This is the floor of a bait boat's hopper, which drops open on command.

Datum: the hinge axis at mid-length.
- Hull lugs at each end, inner faces at ±169.5 mm, have 5.2 mm holes on the axis. In each turns a bush 5 mm across and 4.6 mm long, held to the flap by a 2.9 x 13 mm tapping screw.
- The opening is 329 mm long. The hull's undersides at its ends, and the toe of a shelf that slopes up over the hinge, are 6.4 mm above the axis; the toe is 3 mm out and the far wall 142.3 mm.
- A latch magnet is 121 mm out and 8 mm aft, in a skirt 31 mm wide inside that ends 7 mm above the axis.
- It holds a 28 mm disc, underside 24.9 mm above the axis, on a 6 mm bush 33.5 mm long. A 16 mm spring, 37 mm free, 3.5 N/mm, sits on a 20 mm washer at the bush's foot. Shut, it must give about 25 N and at least 10 mm of further travel.
- Load: 30 N of bait, anywhere.
- Open past 90 degrees, it must clear ground 147 mm below the axis.
- 4,000 a year, always wet.

The ground limits the reach, so the free edge is 141 mm from the axis. At 338 mm long the plate overlaps the opening by over 4 mm at each end, and two small pads at its free corners meet the hull.

Two latches must hold up the whole free edge, so stiffness along the flap matters most. Under a 2.8 mm ABS skin run three girders, 22 mm deep in the middle with the skin and tapering to the ends: one each side of the latches and one near the hinge. Thin cross ribs tie them together. With the bait spread out, sag should be about 1 mm, to be tested.

All 30 N in one free corner is too much for one latch in the middle: the flap would twist about the pad at the other corner, the latch would get about 60 N, the spring would give (60 - 25) / 3.5 = 10 mm, and the loaded corner would sink about 20 mm. So there are two such latches, 120 mm ahead and 120 mm aft of the middle. Measured from that pad, the load is 336 mm away and the nearer latch 287 mm: it gets about 30 x 336 / 287 = 35 N and gives 3 mm, and the corner sinks about 4 mm.

The hull's designer is asked for a magnet and skirt at each of these places, 121 mm out, instead of the one 8 mm aft. The electrical designer is asked for one switch that releases both magnets together, fused for their 1.3 A.

For each latch a hollow tower, 24 mm across at its foot, rises inside the skirt. Its 3 mm top guides the bush and bears on the spring, which is 29.9 mm long when shut: 7.1 x 3.5 = 25 N. After 11.8 mm more the washer meets the tower's foot, which is the stop.

Screws in blind holes at the ends clamp the bushes on which it turns, and the heel is bevelled to swing clear.

CAD program (build123d, mm):

```python
"""Flap, shut, where it lies in the boat: X to port, Y aft from the bow tips, Z up from the keels.

The hinge axis runs along Y at X 57, Z 147.6, with its middle at Y 329; the free edge lies toward -X.
The bridges are the parts of the hull at the opening's ends; the strikers are the discs that the two magnets hold.
"""

import math
from functools import cache
from build123d import *

WALL, DRAFT = 2.8, 1.5
FLANGE_Z = 201.5
FLANGE_T = 3
PILOT = 2.3
HULL_TOP = FLANGE_Z - FLANGE_T
TUNNEL_Z = 154  # the bridges' undersides, against which the flap shuts
SHELF_X = 54
FLAP_Z = TUNNEL_Z - 0.4
FLAP_DEPTH = 12
FLAP_Y0 = 160
FLAP_Y1 = 498
FLAP_EDGE_X = -84
GIRDER_XS, GIRDER_DEPTH = (FLAP_EDGE_X + 1.3, -48, 46), 22  # one on each side of the strikers, and one along the hinge
FLAP_RIB_XS, FLAP_RIB_PITCH, FLAP_PAD_X = (-17, 14), 40, -78
HINGE_X = SHELF_X + 3
HINGE_R = 6
HINGE_PILOT_L = 10
HINGE_Z, HINGE_ENDS = FLAP_Z - HINGE_R, ((FLAP_Y0, -1), (FLAP_Y1, 1))
HOLD_X = -64
HOLD_YS = (209, 449)  # a latch near each free corner, midway between cross ribs
HOLD_H = 20
STRIKER_T = 6
STRIKER_FLOAT = 0.6
STRIKER_BUSH = 6
HOLD_Z = HULL_TOP - HOLD_H
STRIKER_Z = HOLD_Z - STRIKER_T
TOWER_D, TOWER_Z, TOWER_TOP, TOWER_BORE = 24, STRIKER_Z - STRIKER_FLOAT, 3, STRIKER_BUSH + 0.4
SPRING_D = 16


def tan(degrees):
    return math.tan(math.radians(degrees))


def across(y):
    """A plane that faces the bow, with the boat's X and Z."""
    return Plane.XZ.offset(-y)


def pad(x, y, width, length, radius, z0, z1, taper=DRAFT):
    """A rounded rectangle that has its size at z0 and narrows toward z1, or widens if the taper is negative."""
    grow = max(-abs(z1 - z0) * tan(taper), 0)
    wide, narrow = (z0, z1) if taper >= 0 else (z1, z0)
    with BuildPart() as part:
        with BuildSketch():
            size = (width + 2 * grow, length + 2 * grow)
            RectangleRounded(*size, radius + grow) if radius else Rectangle(*size)
        extrude(amount=abs(z1 - z0), taper=abs(taper))
    return Pos(x, y, wide) * Rot(X=0 if narrow > wide else 180) * part.part


def pin(x, y, d, z0, z1, taper=0.6):
    """A boss or a core pin that has its diameter at z0 and narrows toward z1."""
    base = Plane((x, y, z0), z_dir=(0, 0, z1 - z0))
    if not taper:
        return Solid.make_cylinder(d / 2, abs(z1 - z0), base)
    return Solid.make_cone(d / 2, d / 2 - abs(z1 - z0) * tan(taper), abs(z1 - z0), base)


def rod(x, z, d, y0, y1, taper=0):
    """The same along the boat."""
    base = Plane((x, y0, z), z_dir=(0, y1 - y0, 0), x_dir=(0, 0, -1))
    if not taper:
        return Solid.make_cylinder(d / 2, abs(y1 - y0), base)
    return Solid.make_cone(d / 2, d / 2 - abs(y1 - y0) * tan(taper), abs(y1 - y0), base)


def profile(points, x0, x1):
    """A side view (y, z), drawn across the boat."""
    with BuildPart() as part:
        with BuildSketch(Plane.YZ.offset(x0)):
            Polygon(*points, align=None)
        extrude(amount=x1 - x0, dir=(1, 0, 0))
    return part.part


def section(points, y0, y1):
    """A view from ahead (x, z), drawn along the boat."""
    with BuildPart() as part:
        with BuildSketch(across(y0)):
            Polygon(*points, align=None)
        extrude(amount=y1 - y0, dir=(0, 1, 0))
    return part.part


@cache
def make_flap():
    x, y, width, length = (FLAP_EDGE_X + HINGE_X + HINGE_R) / 2, (FLAP_Y0 + FLAP_Y1) / 2, HINGE_X + HINGE_R - FLAP_EDGE_X, FLAP_Y1 - FLAP_Y0
    bottom, under, keel = FLAP_Z - FLAP_DEPTH, FLAP_Z - WALL, FLAP_Z - GIRDER_DEPTH
    heel = HINGE_X + 2  # bevelled, so that it passes under the bridges
    cross_ribs = [y + (n + 0.5) * FLAP_RIB_PITCH for n in range(-4, 4)]
    with BuildPart() as flap:
        add(pad(x, y, width, length, 0, HINGE_Z, FLAP_Z, 1))
        fillet(flap.edges().group_by(Axis.Z)[-1].sort_by(Axis.X)[-1], HINGE_R - 0.2)
        add(pad(x, y, width, length, 0, HINGE_Z, bottom, 1))
        with BuildPart(mode=Mode.SUBTRACT) as room:
            add(pad(x, y, width - 2 * WALL + 0.4, length - 2 * WALL + 0.4, 0, bottom - 1, under, 1))
            fillet(room.edges().group_by(Axis.Z)[-1].sort_by(Axis.X)[-1], HINGE_R - WALL)
            add([pad(rib, y, 1.5, length, 0, FLAP_Z, bottom - 2, 0.6) for rib in FLAP_RIB_XS], mode=Mode.SUBTRACT)
            add([pad(x, rib, width, 1.5, 0, FLAP_Z, bottom - 2, 0.6) for rib in cross_ribs], mode=Mode.SUBTRACT)
            add([pad(HINGE_X + 1, end, 8.5, 26, 0, FLAP_Z, HINGE_Z - 3.6, 1) for end in (FLAP_Y0, FLAP_Y1)], mode=Mode.SUBTRACT)
        # fish-bellied girders
        belly = profile([(FLAP_Y0 + 1, under + 1), (FLAP_Y0 + 1, bottom), (y - 2 * FLAP_RIB_PITCH, keel), (y + 2 * FLAP_RIB_PITCH, keel), (FLAP_Y1 - 1, bottom),
                         (FLAP_Y1 - 1, under + 1)], FLAP_EDGE_X, HINGE_X)
        add([belly & pad(girder, y, 2.3, length, 0, FLAP_Z, keel - 1, 0.6) for girder in GIRDER_XS])
        add(section([(heel, bottom), (heel, bottom - 1), (HINGE_X + 10, bottom - 1), (HINGE_X + 10, HINGE_Z - 1), (HINGE_X + HINGE_R - 0.6, HINGE_Z - 1.6)], FLAP_Y0 - 1, FLAP_Y1 + 1),
            mode=Mode.SUBTRACT)
        # two pads at the free corners are drawn up against the bridges
        add([pin(FLAP_PAD_X, end - way * 2, 3.4, under + 1, TUNNEL_Z, 1) for end, way in HINGE_ENDS])
        # hollow towers for the strikers' springs: the top guides the bush, and the foot stops the washer
        add([pin(HOLD_X, hold, TOWER_D, under + 1, TOWER_Z, 2) for hold in HOLD_YS])
        add([pin(HOLD_X, hold, SPRING_D + 2.4, under, TOWER_Z - TOWER_TOP, 2) for hold in HOLD_YS], mode=Mode.SUBTRACT)
        add([pin(HOLD_X, hold, TOWER_BORE, TOWER_Z - TOWER_TOP, TOWER_Z, 0) for hold in HOLD_YS], mode=Mode.SUBTRACT)
        add([rod(HINGE_X, HINGE_Z, PILOT + 0.1, end + way, end - way * HINGE_PILOT_L, 0.6) for end, way in HINGE_ENDS], mode=Mode.SUBTRACT)
    return flap.part


result = make_flap()
```
